- Turns the hand of a robot about its tilt axis and forms one of the hand's two journals.
- Datum: the hand's middle plane, distances outward along the axis.
- Hand: flat seat at 73 mm in an 85 mm bore, 4 mm deep; eight M12 threads on a 66 mm circle, open to the motor room inside; a 10 mm dowel 14 mm off the axis, at an angle midway between two threads.
- Lip seal for a 90 mm shaft, from 84 to 92 mm.
- Taper roller bearing, 90 mm bore, from 96 to 119 mm; it needs a shoulder outside.
- Pinion: 16 teeth, module 3, 25°, shift +0.3, 106.5 mm away, from 121 to 165 mm. The ratio is 55:16.
- Torque: 1,330 N m rated, 2,400 peak, both ways.
- Room: 180 mm across; another gear turns beyond 165 mm.
- Oil outside the seal; 0.2 mm backlash in the mesh.
- 1,000 a year.

Gear and journal are one piece, so no joint between them has to carry the torque. The gear has 55 teeth with a shift of -0.3, which balances the pinion's and keeps the centre distance. At peak the tooth force is 2,400/0.0825 = 29 kN, carried by 42 mm of face width.

From the hand outward the hub steps up: an 85 mm spigot, a 25° cone that lifts the seal's lip, the 90 mm seal land, the bearing seat 0.07 mm larger, and a 102 mm shoulder. The bearing slides freely over the seal land before it grips.

A recess 120 mm wide and 28 mm deep takes the screw heads inside the gear. It leaves 18 mm of rim under the teeth. The screw holes lead from the oil into the hand's motor room, so each screw has a bonded seal under its head and a sealing coat on its thread.

The screws are the tight point. At 0.12 friction, rated torque needs 42 kN from each and peak 76 kN. A class 12.9 M12 gives 72 kN at best, and 45 kN at the low end of a torque wrench's scatter. Friction then holds 1,430 N m, which covers the rated torque. The dowel can't take the other 970 N m of the peak: at 14 mm that is 69 kN, or 880 MPa in shear. On bare faces the joint would slip at peak, so a diamond-coated friction shim lies between the hub and the hand's seat. It is 84 mm across and 0.1 mm thick, with holes for the screws and the dowel. At 0.4 friction the peak needs 23 kN from each screw, about half of the 45 kN that the loosest gives. The hub starts at 73.1 mm to make room for the shim, so the bearing's shoulder stays at 119 mm and the preload of the hand's two bearings doesn't change.

16MnCr5 is turned, hobbed and case-hardened, and the hub is ground.

CAD program (CadQuery, mm):

```python
"""Tilt wheel."""

import math
import cadquery as cq

DRILL_POINT = 118
SEAL_LEAD, CONE_ANGLE = {90: 85}, 25  # DIN 3760: where the cone before a seal's land starts
UNDERSIZE = 0.04
PRESS = 0.03  # bearing rings, which lie against a shoulder, and motor pinions
BACKLASH = {3: 0.2}  # of a mesh, by its module; half comes off each gear
CLEAR = {12: 13.5}
TILT_BEARING = (90, 125, 23)  # 32918
TILT_SEAL = (90, 110, 8)
WHEEL_5C = (3, 55, 121, 163, -0.3, 25)  # module, teeth, start, end, shift, pressure angle
FORK_GAP = 96
TILT_SIDE = 77
TILT_HUB_SEAT = 73
FRICTION_SHIM = 0.1  # diamond-coated, between the hand's seat and the hub; carries the peak torque
TILT_WHEEL_START = TILT_HUB_SEAT + FRICTION_SHIM
TILT_PILOT = SEAL_LEAD[TILT_SEAL[0]]
EDGE = 0.5


def polar(radius, angle):
    return radius * math.cos(math.radians(angle)), radius * math.sin(math.radians(angle))


def teeth(gear):
    """The outline of a spur gear with involute teeth, the first of them on +x."""
    module, count, start, _, shift, pressure_angle = gear
    pressure, pitch_r = math.radians(pressure_angle), module * count / 2
    tip = module * (count + 2 + 2 * shift) / 2
    base, root = pitch_r * math.cos(pressure), tip - 2.25 * module
    thick = module * (math.pi / 2 + 2 * shift * math.tan(pressure)) - BACKLASH[module] / 2

    def half(r):
        roll = math.acos(min(base / r, 1))
        return math.degrees(thick / (2 * pitch_r) + math.tan(pressure) - pressure - math.tan(roll) + roll)

    radii = [root + share * (tip - root) for share in (0, 0.1, 0.3, 0.6, 1)]  # along the flank
    step = 360 / count
    outline = cq.Workplane("XY", origin=(0, 0, start))
    for k in range(count):
        up, down = [[polar(r, k * step + side * half(r)) for r in radii] for side in (-1, 1)]
        outline = outline.lineTo(*up[0]) if k else outline.moveTo(*up[0])
        outline = (
            outline.threePointArc(up[1], up[2])
            .threePointArc(up[3], up[4])
            .lineTo(*down[4])
            .threePointArc(down[3], down[2])
            .threePointArc(down[1], down[0])
        )
    return outline.close()


def spun(profile, origin=(0, 0, 0)):
    """A body of revolution about z from (radius, z) points."""
    return cq.Workplane("XZ", origin=origin).polyline(profile).close().revolve(360, (0, 0), (0, 1))


gear_start, gear_end = WHEEL_5C[2:4]
spigot_r = (TILT_PILOT - UNDERSIZE) / 2
land_r = (TILT_SEAL[0] - UNDERSIZE) / 2
bearing_r = (TILT_BEARING[0] + PRESS) / 2
collar_r = 102 / 2
cone_start = TILT_SIDE + 1
cone_end = cone_start + (land_r - spigot_r) / math.tan(math.radians(CONE_ANGLE))

shaft = spun([
    (0, TILT_WHEEL_START),
    (spigot_r - EDGE, TILT_WHEEL_START),
    (spigot_r, TILT_WHEEL_START + EDGE),
    (spigot_r, cone_start),
    (land_r, cone_end),
    (land_r, FORK_GAP - 2),
    (bearing_r, FORK_GAP - 2),
    (bearing_r, 119),
    (collar_r - EDGE, 119),
    (collar_r, 119 + EDGE),
    (collar_r, gear_start),
    (0, gear_start),
])

recess = spun([
    (0, 135),
    (60, 135),
    (60, gear_end - EDGE),
    (60 + EDGE, gear_end),
    (0, gear_end),
])

screws = (
    cq.Workplane("XY", origin=(0, 0, TILT_WHEEL_START))
    .polarArray(66 / 2, 22.5, 360, 8)
    .circle(CLEAR[12] / 2)
    .extrude(62)
)

dowel = spun(
    [(0, 0), (5, 0), (5, 16), (0, 16 + 5 / math.tan(math.radians(DRILL_POINT / 2)))],
    origin=(14, 0, TILT_WHEEL_START),
)

result = (
    teeth(WHEEL_5C)
    .extrude(gear_end - gear_start)
    .union(shaft)
    .cut(recess)
    .cut(screws)
    .cut(dowel)
)
```
